Both ends of a hip joint's travel need a soft stop, in a shallow round well on the actuator. Angles count from the well's centre, heights from its floor.

- Well: 94 mm across. A fixed block 12 mm wide, its corners rounded to 2.5 mm, reaches from the wall in to 32 mm radius, at 180°.
- A moving dog, 12 mm wide with parallel flanks, sweeps the well from 0.5 mm height upward. Contact must begin when it stands at +65° and at -65°.
- A turning disc closes the well at 6.2 mm. Other moving parts fill it within 22 mm radius.
- Energy: 10 J at 25.8 rad/s, with up to 18 N m still driving.
- The joint must come to rest within 40° of contact, with no more than 75 N m at the dog.
- Enclosed, dry, room temperature. Twenty a year.

One C-shaped piece serves both directions. It is cut flat from 5 mm polyurethane sheet of 95 Shore A; twenty a year don't pay for a mould.

Each arm runs from the fixed block to where the dog arrives, 64 mm along its middle. That length makes the stop gentle: I expect it to shorten by about a third, 32°, at 65 N m, which a trial must confirm. At the mean radius of 38 mm this is 1.7 kN on 18 x 5 mm, or 19 MPa.

Rubber keeps its volume, so a section of 90 mm² shortened by a third grows to 135 mm². The well offers 25 x 6.2 = 155 mm², so the buffer can swell without jamming the disc.

The outside follows the well's wall, which keeps the arms from buckling outward. The arms slide along it as they shorten, so they are greased once the notch is bonded; dry, friction there would stiffen them and could take the dog past 75 N m. The ends are cut to lie flat on the dog's flanks. A notch fits over the block and is bonded there; a 3 mm web inside it joins the two arms.

The model, in FreeCAD:

```python
"""Stop buffer."""

import FreeCAD as App
import Part
from FreeCAD import Vector
from math import asin, cos, degrees, radians, sin

HIP_RANGE = (-30, 100)  # extension, flexion
CASE_BORE = 94
CORNER_R = 2.5
DOG_W = 12
ABUTMENT_R = 32
BUFFER_R, BUFFER_T = 29, 5


def polar(radius, angle):
    return Vector(radius * cos(radians(angle)), radius * sin(radians(angle)), 0)


DOG_SWEEP = (HIP_RANGE[1] - HIP_RANGE[0]) / 2


def dog_flank(radius, end):
    """Point at a radius on the dog's flank, at the end of its sweep."""
    return polar(radius, 90 + end * (DOG_SWEEP + degrees(asin(DOG_W / 2 / radius))))


well_r = CASE_BORE / 2
half_angle = degrees(asin(DOG_W / 2 / well_r))  # of the abutment, at the well's wall

# its ends lie flat on the dog's flanks
left_outer, left_inner = dog_flank(well_r, 1), dog_flank(BUFFER_R, 1)
right_outer, right_inner = dog_flank(well_r, -1), dog_flank(BUFFER_R, -1)

# notch for the abutment
left_foot = polar(well_r, -90 - half_angle)
left_top = Vector(-DOG_W / 2, -ABUTMENT_R, 0)
right_top = Vector(DOG_W / 2, -ABUTMENT_R, 0)
right_foot = polar(well_r, -90 + half_angle)

outline = Part.Wire([
    Part.Arc(left_outer, polar(well_r, -135), left_foot).toShape(),
    Part.LineSegment(left_foot, left_top).toShape(),
    Part.LineSegment(left_top, right_top).toShape(),
    Part.LineSegment(right_top, right_foot).toShape(),
    Part.Arc(right_foot, polar(well_r, -45), right_outer).toShape(),
    Part.LineSegment(right_outer, right_inner).toShape(),
    Part.Arc(right_inner, polar(BUFFER_R, -90), left_inner).toShape(),
    Part.LineSegment(left_inner, left_outer).toShape(),
])
buffer = Part.Face(outline).extrude(Vector(0, 0, BUFFER_T))

# upright edges of the notch
corners = [
    e for e in buffer.Edges
    if e.BoundBox.ZLength > BUFFER_T / 2 and abs(abs(e.CenterOfMass.x) - DOG_W / 2) < 0.01
]
result = buffer.makeFillet(CORNER_R, corners)
Part.show(result)
```
